A short aluminium bar beside a robot's gripper carries cameras and guides. Its sawn ends pass close to people's hands, so each needs a blunt end piece.

The bar is a 20 x 20 mm slot profile. Measured from its end face and centre line: a slot 6 mm wide opens in the middle of each side, between lips 2 mm thick; the core is 8 mm square, with an M5 thread 11 mm deep on the axis. The bar's long edges are rounded to 1.5 mm. The end piece is fixed by one M5 x 20 button-head screw from outside, set with thread lock, and must not turn, although a single screw alone would let it. You have up to 15 mm beyond the bar.

It carries nothing, but will be knocked and must stay tight. It should be light, since it counts against the robot's payload. We need 10,000 a year.

One screw holds the block but does not stop it turning. Two tongues, 2 mm long and 5.7 mm wide, therefore reach into opposite 6 mm slots and keep it square.

The block is 20 x 20 mm, like the bar, and 11 mm long. The edges of its end are rounded to 1.5 mm, its four long edges to 2 mm. The bar's long edges have only 1.5 mm, so at each corner 0.2 mm of the sawn end stands bare. Equal radii alone would not cure this, since the 5.5 mm screw hole lets the block sit up to 0.25 mm to one side. The outer edges of both sawn ends must therefore be broken by 0.3 mm before the blocks go on, so that whatever stands bare is not sharp. The bar's designer is asked for this; the bar's model still lacks it. The block is moulded in glass-filled nylon: light, tough against knocks, and cheap to repeat at 10,000 a year.

A solid block would sink and cool slowly, so it is cored from the bar's side to 2 mm walls. Round the screw stands a boss of 8.5 mm, which ends level with the bar's face and rests on its core. The screw thus squeezes a straight column of plastic and not the hollow walls. The glass limits creep under the head, but some of the grip still goes with time; the thread lock then keeps knocks from turning the screw out.

Outside and core have 1° of draft, the screw hole 0.6° and the tongues 5°. The mould parts at the rim, where the bar hides the line.

CAD program (build123d, mm):

```python
"""Bracket end block."""

from math import radians, tan
from build123d import *

class Sizes:
    """The named sizes of one piece or group."""

    def __init__(self, **sizes):
        vars(self).update(sizes)


DRAFT = 1
SLOPE = tan(radians(DRAFT))
CLEAR = {3: 3.4, 4: 4.5, 5: 5.5, 6: 6.6, 8: 8.5}
PROFILE = Sizes(side=20, slot=6, lip=2, room=12, core=8, web=1.5, bore=4.2, corner=1.5, round=0.4, m=5, thread=11)
END_BLOCK = Sizes(long=11, wall=2, boss=8.5, tongue=2, play=0.3, screw=20)
UP = (Align.CENTER, Align.CENTER, Align.MIN)
CUT = Mode.SUBTRACT


def end_block_outside():
    b, p = END_BLOCK, PROFILE
    with BuildPart() as outside:
        with BuildSketch():
            RectangleRounded(p.side, p.side, b.wall)
        extrude(amount=b.long, taper=DRAFT)
        fillet(outside.edges().group_by(Axis.Z)[-1], p.corner)
        with BuildSketch():  # tongues in two slots keep it square
            with GridLocations(p.side - b.wall, 0, 2, 1):
                Rectangle(b.wall, p.slot - b.play)
        extrude(amount=-b.tongue, taper=5 * DRAFT)
    return outside.part


def end_block_room():
    """Cored from the bar's side, round a boss for the screw"""
    b, inside = END_BLOCK, PROFILE.side - 2 * END_BLOCK.wall
    with BuildPart() as room:
        with BuildSketch():
            RectangleRounded(inside, inside, PROFILE.corner)
        extrude(amount=b.long - b.wall, taper=DRAFT)
        Cone(b.boss / 2, b.boss / 2 + SLOPE * b.long, b.long, align=UP, mode=CUT)
        fillet(room.edges().group_by(Axis.Z)[-1], b.wall / 2)
        Cone(CLEAR[PROFILE.m] / 2 + 0.6 * SLOPE * b.long, CLEAR[PROFILE.m] / 2, b.long, align=UP)
    return room.part


with BuildPart() as block:
    add(end_block_outside())
    add(end_block_room(), mode=CUT)

result = block.part
```
